Under a servo's circuit board lies an aluminium floor that is connected to ground; its anodising is too thin and too easily scratched to count as insulation. Something must keep the board's joints and wires, at up to 16 V, from touching it. Take the output axis on the floor as datum, with y toward the lead's exit. The board's underside is 3.1 mm up, and a loop of 0.8 mm wires runs with its underside 0.15 mm above the floor. The floor is bounded by walls at x ±8.5 mm, the flange of the lead's grommet at y 5.55, and 45° corners from (±8.5, 2.95) to (±4.7, 6.75). A motor begins at y -14.3, 1.1 mm above the floor. Its wires run beneath it, 0.25 mm above the floor, from terminals at y -24.5 to -23.1 that are 0.2 mm above it; these must not touch it either. The air inside is dry and reaches 90 °C or more; engine vibration must not shift the part. 1,200 a year.

Only 0.15 mm is free under the wires, so this has to be a film. I choose PET, 0.1 mm thick with its adhesive, which leaves the wires 0.05 mm. That can be 0.05 mm of film, which withstands far more than 16 V, on 0.05 mm of adhesive; a 0.1 mm film with adhesive added would use up most or all of the gap. It is self-adhesive, since vibration would shift a loose sheet and rub it against the wires, and there is no height for clips or screw heads. The adhesive is acrylic, because a rubber one softens at 90 °C.

The outline follows the floor with 0.3 mm to spare at the walls and at the grommet. That is enough to lay it by hand without an edge climbing the wall and lifting. It is 16.4 mm wide and runs from y -29.45 to 5.25, on under the motor to the floor's far wall at y -29.75. A sheet that stopped just short of the motor, at y -14, would leave the last 10.5 mm to the terminals' far edge uncovered. The motor's wires and terminals lie there only 0.25 and 0.2 mm up, and a chafed wire or a proud joint would short to ground. The sheet clears these wires by 0.15 mm and the terminals by 0.1 mm. The terminals end close to where the room's corners begin, so it is simplest to follow the floor all the way.

The corners at both ends are cut at 45° like the room's, and all are rounded, 1.7 mm, because sharp corners of a film peel first.

Laser cutting needs no die, which suits 1,200 pieces a year.

CAD program (build123d, mm):

```python
"""Insulator. The output axis is at x = 0, y = 11 here, and z = 0 is the floor."""

import math
from build123d import *

WIDTH = 20.5
LENGTH = 41
WALL, ROOM_CUT, ROOM_R = 1.75, 4.8, 2  # of the room round the floor: wall thickness, 45-degree corner cuts and corner radius
BOARD_GAP = 0.3
INSULATOR_T = 0.1
END_WALL = 2.75
GROMMET_RIM_T = 1.2


def room_outline(grow=0.0, end_wall=WALL):
    """The sealed room, grown all round; a thicker wall at the output end shortens it."""
    x, y, short = WIDTH / 2 - WALL + grow, LENGTH / 2 - WALL + grow, end_wall - WALL
    cut = ROOM_CUT + grow * (2 - math.sqrt(2))
    half = [(x - cut, -y), (x, cut - y), (x, y - cut), (x - cut + short, y - short)]
    with BuildSketch() as sketch:
        Polygon(*half, *[(-px, py) for px, py in reversed(half)], align=None)
        fillet(sketch.vertices(), ROOM_R + grow)
    return sketch.sketch


def insulator_outline():
    """The whole floor, from the grommet's flange on under the motor."""
    return room_outline(-BOARD_GAP, END_WALL + GROMMET_RIM_T)


with BuildPart() as sheet:
    extrude(insulator_outline(), INSULATOR_T, dir=(0, 0, 1))

result = sheet.part
```
